Each hinge of a folding welding arm turns on two 30208 taper roller bearings (40 x 80 x 19.75 mm), back to back, with a 60 x 80 x 8 mm lip seal outside each. The part wanted houses them. It stands upright between two fork plates with 150 mm between their inner faces, and ribs welded to its outside join it to the arm. Two friction pads of 14.3 mm diameter, centred 47.5 mm from the axis, press on its upper end with 300 N each. A spacer with a 68 mm collar sits inside, between the bearings. The arm bends the hinge with 4.2 kN m while a weld is made, amid spatter and dust. There are 160 to make a year.

The housing has to take welds outside and bearing fits inside. S235 does both: the barrel is turned from bar or thick tube, welded to its ribs, and then bored to size, since the heat would spoil finished seats.

The outside is 112 mm, which gives the drag pads a ring to run on and leaves a 16 mm wall round the cups. At 143 mm long it clears each fork plate by 3.5 mm.

Each end has a seat of 79.98 mm, 29.75 mm deep: 19.75 for the bearing, 2 mm of gap and 8 for the seal. Between the seats the bore is 70 mm, so a 5 mm shoulder backs each cup and the spacer's collar still passes. The shoulders are 83.5 mm apart. This puts the bearings' pressure points about 118 mm apart, and each carries 4.2 kN m / 0.118 m = 36 kN.

The model, in FreeCAD:

```python
"""Hub barrel."""

import FreeCAD as App
import Part
from FreeCAD import Vector

BARREL_D, BARREL_HALF = 112, 71.5
HINGE_BEARING = dict(d=40, D=80, T=19.75, B=18, C=16, rollers=17, angle=14)  # ISO 355 30208
HINGE_SEAL = (60, 80, 8)
HOUSING_FIT = 0.02
SEAL_GAP = 2  # between a seal and its bearing
HINGE_CONE = BARREL_HALF - HINGE_SEAL[2] - SEAL_GAP
HINGE_CUP = HINGE_CONE - HINGE_BEARING["T"]


def section(*corners):
    """Half of a turned piece, as (diameter, z); a third number chamfers that corner."""
    points = [Vector(c[0] / 2, 0, c[1]) for c in corners]
    outline = []
    for i, c in enumerate(corners):
        p = points[i]
        if len(c) == 3:
            for q in (points[i - 1], points[(i + 1) % len(points)]):
                outline.append(p + (q - p).normalize() * c[2])
        else:
            outline.append(p)
    return Part.Face(Part.makePolygon(outline + outline[:1]))


outer = BARREL_D
half = BARREL_HALF
cup = HINGE_CUP
bearing = HINGE_BEARING

seat, shoulder = bearing["D"] - HOUSING_FIT, bearing["D"] - 10
piece = section(
    (outer, -half, 2), (outer, half, 2), (seat, half, 1), (seat, cup),
    (shoulder, cup), (shoulder, -cup), (seat, -cup), (seat, -half, 1),
).revolve(Vector(0, 0, 0), Vector(0, 0, 1), 360)

result = piece
Part.show(result)
```
